One pinion has to serve in two places of a toy robot's drive, so that we mould a single part, 40,000 a year. Both shafts are 2.0 mm in diameter.

First place: a motor's smooth shaft. It drives a 44-tooth acetal spur gear, module 0.5, 20°, profile shift -0.3, at 13.5 mm centres. That gear's teeth lie 2.2 to 4.2 mm from the motor's front, and the motor's boss takes up the first 1.6 mm. Speed 10,000 rpm, stall torque 3.6 mN m.

Second place: a knurled wheel axle, under an acetal crown gear with 20 teeth and a 2:1 ratio. The crown's teeth lie 5.0 to 6.2 mm along the axle from the crown's axis. There is room from 2.3 to 8.3 mm. A slipping clutch limits the tooth force to about 10 N and the torque to about 27.5 mN m. The first place is greased.

The centre distance and the 2:1 crown both lead to 10 teeth: 2 × 13.5 / 0.5 - 44 = 10. So few teeth have weak roots. A profile shift of +0.3 thickens them and balances the -0.3 of the large gear.

That makes the pinion 6.3 mm over the tips and 4.05 mm at the roots. Around the 1.95 mm bore 1.05 mm of material is left under each root, enough for a press fit on both shafts.

It is 3.5 mm long. This covers the spur gear's 2 mm with some play along the motor shaft, fits the room on the axle, and gives the bore length to grip. On the axle the crown loads only 1.2 mm of a tooth, and the rest of its length helps to carry the 10 N. That is the hardest case, and it should be tested with the clutch slipping.

Acetal suits small gears. Both mating gears are acetal too, and dry it wears and squeaks against itself, so the crown needs a dab of grease as well. The plain shape, the same from end to end but for a lead-in at one end of the bore, moulds easily. That end goes onto the shaft first.

The model, in OpenSCAD:

```openscad
// Pinion.

$fn = 96;

SHAFT_D = 2;
PRESS_GRIP = 0.05;
PRESS_BORE = SHAFT_D - PRESS_GRIP;
LEAD_IN = 0.3;
MODULE = 0.5;
PRESSURE_ANGLE = 20;
SHIFT = 0.3;
BACKLASH = 0.1;
PINION_TEETH = 10;
ROOT_ROUND = 0.3;  // depth of the rounded root under the flanks
PINION_W = 3.5;
eps = 0.01;

function polar(radius, degrees) = radius * [cos(degrees), sin(degrees)];

// Centre of the circle through three points.
function arc_centre(a, b, c) =
    let (u = b - a, v = c - a)
    a + [v.y * (u * u) - u.y * (v * v), u.x * (v * v) - v.x * (u * u)] / (2 * cross(u, v));

// Points of the arc from a through b to c, without c; less than a half turn.
function arc(a, b, c, steps) =
    let (
        o = arc_centre(a, b, c),
        start = atan2(a.y - o.y, a.x - o.x),
        sweep = atan2(cross(a - o, c - o), (a - o) * (c - o))
    )
    [for (i = [0 : steps - 1]) o + polar(norm(a - o), start + sweep * i / steps)];

// A shaft's hole up along z, with a lead-in at its mouth.
module bore(d, mouth) {
    rotate_extrude()
        polygon([
            [0, -eps],
            [d / 2, -eps],
            [d / 2, mouth - LEAD_IN],
            [d / 2 + LEAD_IN / 2, mouth],
            [d / 2 + LEAD_IN / 2, mouth + eps],
            [0, mouth + eps]
        ]);
}

// Half of the angle, in degrees, that an involute tooth takes at this radius.
function half_tooth(teeth, shift, radius) =
    let (
        here = acos(min(1, MODULE * teeth / 2 * cos(PRESSURE_ANGLE) / radius)),
        at_pitch = (PI / 2 + 2 * shift * tan(PRESSURE_ANGLE) - BACKLASH / 2 / MODULE) / teeth
    )
    (at_pitch + tan(PRESSURE_ANGLE) - tan(here)) * 180 / PI - PRESSURE_ANGLE + here;

// A spur gear with a tooth on +x and fully rounded roots.
module gear_outline(teeth, shift) {
    pitch = MODULE * teeth / 2;
    tip = pitch + MODULE * (1 + shift);
    root = pitch - MODULE * (1.25 - shift);
    foot = root + ROOT_ROUND;
    middle = (foot + tip) / 2;

    function flank(k, side, radius) =
        polar(radius, k * 360 / teeth + side * half_tooth(teeth, shift, radius));

    polygon([
        for (k = [0 : teeth - 1]) each concat(
            arc(flank(k, -1, foot), flank(k, -1, middle), flank(k, -1, tip), 12),
            [flank(k, -1, tip)],
            arc(flank(k, 1, tip), flank(k, 1, middle), flank(k, 1, foot), 12),
            arc(flank(k, 1, foot), polar(root, (k + 0.5) * 360 / teeth), flank(k + 1, -1, foot), 24)
        )
    ]);
}

difference() {
    linear_extrude(PINION_W)
        gear_outline(PINION_TEETH, SHIFT);
    bore(PRESS_BORE, PINION_W);
}
```
